- The fixed magnetic core of a small induction motor that turns at up to 150,000 rpm in vacuum.
- Datum: the motor axis.
- Winding: three phases, two poles, 432 conductors of 0.8 mm wire along the core, 5 A at up to 2,500 Hz.
- Armature: iron 20.4 mm in diameter and 48 mm long. Rings of 20.7 mm at its ends must pass through the core when the armature is fitted. Its bearings let it move 0.025 mm sideways.
- Housing: aluminium, bore 46 mm, with a shoulder at one end of the core. The core must stay tight in it when both are 60 K warmer than at assembly.
- Torque: 87 mN m. All heat leaves through the housing.
- Output: 400 motors a year.

At 2,500 Hz solid or thick iron would overheat, so the core is a stack of 0.2 mm sheets of NO20, 240 of them for 48 mm. 400 motors a year take 96,000 sheets. At some 6 s each a laser would need 160 hours every year, so they are stamped; at that number the die is worth its price. The sheets are bonded and ground inside and out.

The bore is 21 mm. That leaves 0.15 mm a side over the armature's rings, six times the bearings' play, and an air gap of 0.3 mm to the iron.

Twelve slots give two for each pole and phase. Each widens outwards by 15 degrees a side, so the teeth between them stay 2.2 mm wide all along. A slot of 43 mm² holds 36 wires of 0.5 mm², a fill of 42%, with room left for insulation. The mouth is 1.4 mm wide, enough for the wire.

The outside is 46.08 mm, shrunk into the 46 mm bore. Aluminium outgrows steel there by 0.0005 mm per kelvin, so the fit would last to about 150 K.

CAD program (CadQuery, mm):

```python
"""Stator."""

import cadquery as cq

STATOR_R = (10.5, 23)
STATOR_L = 48
SLOTS = 12
SLOT = [(11.7, 2), (19, 3.95)]
STATOR_FIT = 0.08


def slots():
    (r0, w0), (r1, w1) = SLOT
    slot = (
        cq.Workplane("XY")
        .polyline([(r0, -w0), (r1, -w1), (r1, w1), (r0, w0)])
        .close()
        .extrude(STATOR_L)
        .val()
    )
    return (
        cq.Workplane("XY")
        .polarArray(0, 0, 360, SLOTS)
        .eachpoint(lambda loc: slot.moved(loc))
    )


def slot_mouths():
    return (
        cq.Workplane("XY")
        .polarArray(STATOR_R[0] + 1, 0, 360, SLOTS)
        .rect(3, 1.4)
        .extrude(STATOR_L)
    )


result = (
    cq.Workplane("XY")
    .circle(STATOR_R[1] + STATOR_FIT / 2)
    .circle(STATOR_R[0])
    .extrude(STATOR_L)
    .cut(slots())
    .cut(slot_mouths())
)
```
